- Stiffener inside a small soft fin on a swimming robot fish. It also plugs the fin into the hull. Two per fish, ten a year.
- Datum: the front corner of the fin's root, x aft, y outward.
- The silicone fin is moulded round it. The fin's root runs from x 0 to 24. Its leading edge passes (24, 36) to the tip at (58, 63), and its trailing edge passes (48, 4) to (74, 4). It is 6 thick at the root and 1.8 at the edge.
- Hull slot: x 5.7 to 18.3, 1 wide, from y 0 in to y −9.
- Load: a careless hand pushes flat on the fin with 10 N, 50 mm out. It must spring back.
- Always wet, in fresh water.

The fin should give way under a hand and return, which asks for hard spring steel. Stainless 301 at 0.8 mm slips into the 1 mm slot with 0.1 to spare on each side.

The tenon is 12 wide and 9 deep. At the slot's mouth, 10 N at 50 mm bends a section of 12 · 0.8²/6 = 1.28 mm³, so about 390 MPa, well under the 965 of full-hard strip.

Outside the slot the blade widens and follows the fin to x 52 and y 42, and leaves the outer edge soft. Two 6 mm holes let the silicone flow through and lock on. Corners are rounded to 2 mm, so that they don't cut the silicone. It is a flat profile, laser-cut and tumbled, with no bends.

CAD program (FreeCAD, mm):

```python
"""Pelvic core."""

import math

import FreeCAD as App
import Part
from FreeCAD import Vector

CORE_T = 0.8  # spring steel in the fins
KEY_HOLE = 6  # holes that key the silicone to it
PELVIC_CORE = [(6, -9), (18, -9), (18, 2), (52, 14), (52, 42), (28, 30), (6, 4)]


def outline(points, z, radius, holes=()):
    """A polygon with rounded corners, less round holes (x, y, diameter)."""
    points = [Vector(x, y, z) for x, y in points]
    corners = []
    for before, point, after in zip([points[-1], *points[:-1]], points, [*points[1:], points[0]]):
        u = (before - point).normalize()
        v = (after - point).normalize()
        half = u.getAngle(v) / 2
        setback = radius / math.tan(half)
        middle = point + (u + v).normalize() * (radius / math.sin(half) - radius)
        corners.append((point + u * setback, middle, point + v * setback))

    edges = []
    for corner, following in zip(corners, [*corners[1:], corners[0]]):
        edges.append(Part.Arc(*corner).toShape())
        edges.append(Part.LineSegment(corner[2], following[0]).toShape())
    face = Part.Face(Part.Wire(edges))

    for x, y, d in holes:
        circle = Part.makeCircle(d / 2, Vector(x, y, z))
        face = face.cut(Part.Face(Part.Wire([circle])))
    return face.Faces[0]


PELVIC_KEYS = [(x, y, KEY_HOLE) for x, y in ((26, 16), (42, 26))]


def make_pelvic_core():
    profile = outline(PELVIC_CORE, -CORE_T / 2, radius=2, holes=PELVIC_KEYS)
    return profile.extrude(Vector(0, 0, CORE_T))


result = make_pelvic_core()
Part.show(result)
```
